- Holds the starter key switch of a small diesel on a rental machine, where the user can reach it.
- Datum: an M8 threaded boss on the engine's fan housing, 18 wide, with a flat face.
- Switch: its panel's front lies 98 from the thread's axis. The switch's axis is square to the thread, 26 out from the boss's face and 1 below the thread's axis, measured square to both.
- Switch body: M19 thread, for a panel up to 4 thick; 32 across behind the panel, 38 deep, with leads at the back. Bezel 34 across.
- Someone will knock it: allow 100 N at the panel, along the thread's axis.
- Engine vibration, rain, washing.
- 300 a year.

Panel and boss face are square to each other, so one sheet with a bend between them does the job. I laser-cut and bend it from S235, and zinc plate it after tumbling, since hands touch its edges.

The side knock sets the thickness. At the edge of the bolt's head the lever is 91.5 mm and the arm 33 wide: 9.2 N m on 3 mm sheet gives 186 MPa, against a yield of 235. In 2 mm it would be 418, and the arm would stay bent.

The arm tapers from the full 56 at the panel to about 30 round the 9 bolt hole.

The panel is 49 × 56 with a 19.5 hole. A second bend gives its free edge a lip, 15 deep from the panel's front, which stiffens it. Arm and lip stand 43 apart inside, so the 32 body fits with 4 mm or more on each side, and the open back lets the leads out.

The model, in CadQuery:

```python
"""Key bracket. x runs from the panel's front toward the bolt, y up from the panel's lower edge, z out from the boss's face; the thread's axis is at x 98, y 30."""

import cadquery as cq

SHEET = 3
KEY_BRACKET_BOLT = (98, 30)
KEY_SWITCH_AT = (29, 26)
KEY_PANEL_W, KEY_PANEL_H, KEY_PANEL_LIP = 49, 56, 15

inside = (
    cq.Workplane(origin=(SHEET, 0, SHEET))
    .box(10 - SHEET, KEY_PANEL_H, KEY_PANEL_W - 2 * SHEET, centered=False)
    .edges("|Y and <X")
    .fillet(SHEET)
)
panel = (
    cq.Workplane()
    .box(10, KEY_PANEL_H, KEY_PANEL_W, centered=False)
    .edges("|Y and <X")
    .fillet(2 * SHEET)
    .cut(inside)
)

arm = (
    cq.Workplane()
    .polyline([(10, 0), (108, 16), (111, 42), (64, 52), (10, KEY_PANEL_H)])
    .close()
    .extrude(SHEET)
    .edges(cq.selectors.BoxSelector((100, 10, 1), (115, 50, SHEET - 1)))
    .fillet(6)
)

lip = (
    cq.Workplane(origin=(10, 0, KEY_PANEL_W - SHEET))
    .box(KEY_PANEL_LIP - 10, KEY_PANEL_H, SHEET, centered=False)
    .edges("|Z and >X")
    .fillet(4)
)

bolt_hole = cq.Workplane().center(*KEY_BRACKET_BOLT).circle(9 / 2).extrude(SHEET)
switch_hole = cq.Workplane("YZ").center(*KEY_SWITCH_AT).circle(19.5 / 2).extrude(SHEET)

bracket = panel.union(arm).union(lip).cut(bolt_hole).cut(switch_hole)

result = bracket
```
